- Holds an AGV wheel's gears in fluid grease and joins wheel and motor to the chassis. Datum: axle at the back face; x toward the motor, z toward the wheel, which starts at z 66.
- Chassis at y 66 or -66: M8 at x ±29, z 8.5 and 46.5; 6 mm dowels at x ±29, z 27.5.
- Axle bearing 40 x 12 from z 3. At x 48.53, bearing 28 x 8 from z 5 on a 0.5 shim.
- Gears 80.4 and 61.5 across on those axes, from z 14 and z 27.
- Cover on z 53: M5 at (-39, ±44), (39, ±44), (69, ±44), (87, ±29); 5 mm dowels at (-39, 30), (78.5, -37).
- Motor 78 square, axis z 39, face x 137, on a 0.5 shim against the case's face at x 136.5: pilot 50 reaches 31.5 into the case, nose 36 reaches 37.5, shaft 16 beyond; M5 on 88 at 45°.
- Wheel load 1,500 N at z 88.5. IP54. 500 a year.

The chassis may be on either side, so pads, threads and dowel holes repeat above and below. The pads stand 6 mm proud of the walls.

I mill the case from solid 6061-T6. A casting would still need all these seats machined, and 500 a year is few to repay its tooling. It is anodised with the seats masked.

Both bearing seats open toward the joint face, so they can be bored from that side, true to the dowels. The gear room follows the gears: radius 41 round the axle and 32 round the second shaft, which clears the tips by 0.8 and 1.3 mm. The front wall is 6 mm. A low boss brings the axle bearing's seat up to z 15.

A 45 degree flare widens the body to the motor's 78 mm square. Behind the motor's bores a 30 x 20 slot lets the shaft through and grease reach the motor's seal. An O-ring groove, 2 mm wide, runs round the room.

The part in build123d (millimetres):

```python
"""Gear case."""

import math
from build123d import *

LEAD_IN = 0.5
PITCH = {3: 0.5, 4: 0.7, 5: 0.8, 6: 1, 8: 1.25, 12: 1.5}
TAP_DRILL = {3: 2.5, 4: 3.3, 5: 4.2, 6: 5, 8: 6.8, 12: 10.5}
B7001 = (12, 28, 8)
B6203 = (17, 40, 12)
MID_SHIM = (20, 28, 0.5)
PINION_SHIM_T = 0.5
ORING_GROOVE_W = 2
ORING_GROOVE_DEPTH = 1.15
MODULE = 1.25
HELIX = 15
PINION_TEETH = 14
GEAR_TEETH = 61
MID_X = MODULE * (PINION_TEETH + GEAR_TEETH) / 2 / math.cos(math.radians(HELIX))  # axle to intermediate shaft
PAD_Y, PAD_IN, PAD_OUT, CASE_CHAMFER = 66, 18, 47, 5
STEP_Y, STEP_R, SLOPE_X, BODY_END, FLANGE_X = 60, 4, 81, 96, 137
JOINT_Z, LIP_Z, LIP_Y, LIP_END = 53, 60, 52, 71
FRAME, CORNER_D = 78, 98  # motor square and its turned corners
MOTOR_Z = FRAME / 2
FLARE_Z = 60  # where the adapter's 45 degree flare starts
PAD_HOLE_X, PAD_HOLE_Z, PAD_HOLE_PITCH = 29, 27.5, 19  # chassis face: 4 x M8 on 58 x 38, 2 x 6 H7
PAD_THREAD, PAD_THREAD_DEPTH, PAD_DOWEL, PAD_DOWEL_DEPTH, PAD_SINK = 8, 16, 6, 10, 0.6
GEAR_ROOM_R, BEVEL_ROOM_R, FLOOR_Z = 41, 32, 13
ORING_OFFSET = 2.4  # room's wall to the middle of the groove
REAR_BEARING_Z, REAR_BOSS_D, REAR_RELIEF_D, SEAT_RELIEF = 3, 48, 32, 0.5
REAR_BOSS_Z = REAR_BEARING_Z + B6203[2]
MID_SEAT_L = B7001[2] + MID_SHIM[2]
COVER_SCREW = 5
COVER_THREAD_DEPTH = 11
COVER_SCREWS = [(x, side * y) for x, y in ((-39, 44), (39, 44), (69, 44), (87, 29)) for side in (1, -1)]
DOWEL_D = 5
DOWEL_DEPTH = 7.5
DOWELS = [(-39, 30), (78.5, -37)]
THROAT = (30, 20)  # round the pinion's shaft, wide enough for the grease to reach the input seal
MOTOR_SCREW = 5
MOTOR_THREAD_DEPTH = 12.5
MOTOR_PCD = 88
NOSE_Z, NOSE_D, PILOT_Z, PILOT_D, NOSE_ROOM = -38, 36, -32, 50, 1
PILOT_LEAD_IN = 1


def polar(r, angle):
    return r * math.cos(math.radians(angle)), r * math.sin(math.radians(angle))


def circle_of(diameter, count, start):
    return [polar(diameter / 2, start + k * 360 / count) for k in range(count)]


MOTOR_SCREWS = circle_of(MOTOR_PCD, 4, 45)
PAD_SCREWS = [(side * PAD_HOLE_X, PAD_HOLE_Z + way * PAD_HOLE_PITCH) for side in (1, -1) for way in (1, -1)]
PAD_DOWELS = [(side * PAD_HOLE_X, PAD_HOLE_Z) for side in (1, -1)]
UP = (Align.CENTER, Align.CENTER, Align.MIN)
DOWN = (Align.CENTER, Align.CENTER, Align.MAX)
MOTOR_FACE = Plane((FLANGE_X, 0, MOTOR_Z), x_dir=(0, 0, -1), z_dir=(1, 0, 0))  # the motor's face, a shim's thickness off the case's


def eased(before, corner, after):
    """The points that stand for a corner: itself, the two ends of its chamfer, or three points on its rounding."""
    at, size = Vector(corner[:2]), corner[2] if len(corner) == 3 else 0
    if not size:
        return [at]
    back, on = ((Vector(c[:2]) - at).normalized() for c in (before, after))
    if size > 0:
        return [at + back * size, at + on * size]
    half = math.radians(back.get_angle(on)) / 2
    reach = -size / math.tan(half)
    return [at + back * reach, at + (back + on).normalized() * (size - size / math.sin(half)), at + on * reach]


def outline(corners, plane=Plane.XY):
    """A closed outline. A corner is (u, v), or (u, v, size): chamfered, or rounded if the size is negative."""
    runs = [eased(corners[k - 1], corner, corners[(k + 1) % len(corners)]) for k, corner in enumerate(corners)]
    with BuildSketch(plane) as sketch:
        with BuildLine():
            for run, following in zip(runs, runs[1:] + runs[:1]):
                if len(run) == 3:
                    ThreePointArc(*run)
                elif len(run) == 2:
                    Line(*run)
                Line(run[-1], following[0])
        make_face()
    return sketch.sketch


def drill_depth(d, depth):
    return depth + 3 * PITCH[d]


def tapped_hole(d, depth):
    """Blind thread with its tap drill, going down from z = 0."""
    with BuildPart() as hole:
        Cylinder(d / 2, depth, align=DOWN)
        Cylinder(TAP_DRILL[d] / 2, drill_depth(d, depth), align=DOWN)
    return hole.part


def flange_outline():
    with BuildSketch() as flange:
        Rectangle(FRAME, FRAME)
        Circle(CORNER_D / 2, mode=Mode.INTERSECT)
    return flange.sketch


def gear_room(grow=0.0):
    """Outline of the room for the two large gears."""
    lean = math.degrees(math.acos((GEAR_ROOM_R - BEVEL_ROOM_R) / MID_X))
    big, small = GEAR_ROOM_R + grow, BEVEL_ROOM_R + grow
    (ax, ay), (bx, by) = polar(big, lean), polar(small, lean)
    with BuildSketch() as room:
        with BuildLine():
            ThreePointArc((ax, ay), (-big, 0), (ax, -ay))
            Line((ax, -ay), (MID_X + bx, -by))
            ThreePointArc((MID_X + bx, -by), (MID_X + small, 0), (MID_X + bx, by))
            Line((MID_X + bx, by), (ax, ay))
        make_face()
    return room.sketch


def case_corners():
    upper = [(BODY_END, STEP_Y - (BODY_END - SLOPE_X)), (SLOPE_X, STEP_Y), (PAD_OUT, STEP_Y, -STEP_R), (PAD_OUT, PAD_Y), (PAD_IN, PAD_Y),
             (PAD_IN, STEP_Y, -STEP_R), (-PAD_IN, STEP_Y, -STEP_R), (-PAD_IN, PAD_Y), (-PAD_OUT, PAD_Y, CASE_CHAMFER)]
    return upper + [(c[0], -c[1], *c[2:]) for c in upper[::-1]]


CASE_END = FLANGE_X - PINION_SHIM_T
CASE_FACE = MOTOR_FACE.offset(-PINION_SHIM_T)
INPUT_BORES = [(PILOT_D, PILOT_Z + PINION_SHIM_T - NOSE_ROOM), (NOSE_D + NOSE_ROOM, NOSE_Z + PINION_SHIM_T - NOSE_ROOM)]  # diameter, floor under the case's face
THROAT_FLOOR = MID_X + BEVEL_ROOM_R - 4 - CASE_END


def throat():
    with BuildSketch() as way:
        SlotOverall(*THROAT, rotation=90)
    return way.sketch


def sunk(d, z, size=LEAD_IN):
    """Lead-in cone for the mouth of a bore at height z."""
    with BuildPart() as cone:
        with Locations((0, 0, z)):
            Cone(d / 2 - size, d / 2 + size, 2 * size, align=DOWN)
    return cone.part


with BuildPart() as case:
    extrude(outline(case_corners()), LIP_Z, dir=(0, 0, 1))
    with BuildSketch(Plane.XY.offset(JOINT_Z)):  # the cover's bed, between two lips
        Rectangle(2 * FLANGE_X, 2 * LIP_Y)
        with Locations((LIP_END, 0)):
            Rectangle(FLANGE_X, 2 * PAD_Y, align=(Align.MIN, Align.CENTER))
    extrude(amount=LIP_Z - JOINT_Z, mode=Mode.SUBTRACT)
    with BuildSketch(CASE_FACE):  # motor adapter
        add(flange_outline())
    extrude(amount=BODY_END - CASE_END)
    extrude(outline([(BODY_END, FLARE_Z), (BODY_END + FRAME - FLARE_Z, FRAME), (BODY_END, FRAME)], Plane.XZ), FRAME, both=True, mode=Mode.SUBTRACT)
    with BuildSketch(Plane.XY.offset(FLOOR_Z)):  # gear room
        add(gear_room())
    extrude(amount=JOINT_Z - FLOOR_Z, mode=Mode.SUBTRACT)
    with Locations((0, 0, FLOOR_Z)):
        Cylinder(REAR_BOSS_D / 2, REAR_BOSS_Z - FLOOR_Z, align=UP)
    with BuildSketch(Plane.XY.offset(JOINT_Z)):  # O-ring groove
        add(gear_room(ORING_OFFSET + ORING_GROOVE_W / 2))
        add(gear_room(ORING_OFFSET - ORING_GROOVE_W / 2), mode=Mode.SUBTRACT)
    extrude(amount=-ORING_GROOVE_DEPTH, mode=Mode.SUBTRACT)
    with Locations((0, 0, REAR_BOSS_Z)):  # bearing seats
        Cylinder(B6203[1] / 2, B6203[2], align=DOWN, mode=Mode.SUBTRACT)
        Cylinder(REAR_RELIEF_D / 2, B6203[2] + SEAT_RELIEF, align=DOWN, mode=Mode.SUBTRACT)
        add(sunk(B6203[1], 0), mode=Mode.SUBTRACT)
    with Locations((MID_X, 0, FLOOR_Z)):
        Cylinder(B7001[1] / 2, MID_SEAT_L, align=DOWN, mode=Mode.SUBTRACT)
        add(sunk(B7001[1], 0), mode=Mode.SUBTRACT)
    with BuildSketch(CASE_FACE):
        add(throat())
    extrude(amount=THROAT_FLOOR, mode=Mode.SUBTRACT)
    with Locations(CASE_FACE):  # bores for the motor's nose
        for d, floor in INPUT_BORES:
            Cylinder(d / 2, -floor, align=DOWN, mode=Mode.SUBTRACT)
        add(sunk(PILOT_D, 0, PILOT_LEAD_IN), mode=Mode.SUBTRACT)
        with Locations(*MOTOR_SCREWS):
            add(tapped_hole(MOTOR_SCREW, MOTOR_THREAD_DEPTH), mode=Mode.SUBTRACT)
    with Locations(*[(x, y, JOINT_Z) for x, y in COVER_SCREWS]):
        add(tapped_hole(COVER_SCREW, COVER_THREAD_DEPTH), mode=Mode.SUBTRACT)
    with Locations(*[(x, y, JOINT_Z) for x, y in DOWELS]):
        Cylinder(DOWEL_D / 2, DOWEL_DEPTH, align=DOWN, mode=Mode.SUBTRACT)
    for side in (1, -1):  # chassis faces
        with Locations(*[Plane((x, side * PAD_Y, z), z_dir=(0, side, 0)) for x, z in PAD_SCREWS]):
            add(tapped_hole(PAD_THREAD, PAD_THREAD_DEPTH), mode=Mode.SUBTRACT)
            add(sunk(PAD_THREAD, 0, PAD_SINK), mode=Mode.SUBTRACT)
        with Locations(*[Plane((x, side * PAD_Y, z), z_dir=(0, side, 0)) for x, z in PAD_DOWELS]):
            Cylinder(PAD_DOWEL / 2, PAD_DOWEL_DEPTH, align=DOWN, mode=Mode.SUBTRACT)
            add(sunk(PAD_DOWEL, 0, PAD_SINK), mode=Mode.SUBTRACT)

result = case.part
```
